Middle bar for the side railing of a cargo robot. It keeps crates and sacks from sliding out under the top rail.

- It runs level between two upright posts, 30 mm square, whose facing sides are 460 mm apart. Its axis meets both posts on their centre lines.
- The top rail's underside is 135 mm above the bar's axis.
- Load: 350 N sideways at mid-length. This is half the push of 250 kg of upper cargo on a 30% side slope; the top rail takes the rest.
- The railing is lifted off by hand, so keep it light.
- Welded steel railing, used outdoors.
- Each robot takes four, so 800 a year.

At mid-length the bar sees 350 N × 460 mm / 4 = 40 N m. A 20 mm square tube with a 1.5 mm wall has a section modulus of about 580 mm³, so the stress is 69 MPa. That is under a third of the yield of mild steel, and a stronger grade would gain nothing.

The 20 mm size also suits the joint. Centred on a 30 mm post, it leaves a 5 mm step on both sides for a fillet weld.

Both ends are sawn square at 460 mm, the distance between the posts. With no holes or mitres the bar has no hand or direction, so all four places on the robot take the same piece. The welds close its ends, and paint goes on afterwards.

CAD program (FreeCAD, mm):

```python
"""Side bar, drawn upright: its axis is Z, from one post's face at z = 0 to the other's at z = 460."""

import FreeCAD as App
import Part
from FreeCAD import Vector

TUBE, THIN_TUBE = 30, 20
SIDE_POSTS_X = (-535, -45)

THIN = {"w": THIN_TUBE, "h": THIN_TUBE, "wall": 1.5, "r": 3}

stock, length = THIN, SIDE_POSTS_X[1] - SIDE_POSTS_X[0] - TUBE


def rounded_bar(w, h, r):
    box = Part.makeBox(w, h, length, Vector(-w / 2, -h / 2, 0))
    upright = [e for e in box.Edges if e.BoundBox.ZLength > length / 2]
    return box.makeFillet(r, upright)


outer = rounded_bar(stock["w"], stock["h"], stock["r"])
inner = rounded_bar(stock["w"] - 2 * stock["wall"], stock["h"] - 2 * stock["wall"], stock["r"] - stock["wall"])

result = outer.cut(inner)
Part.show(result)
```
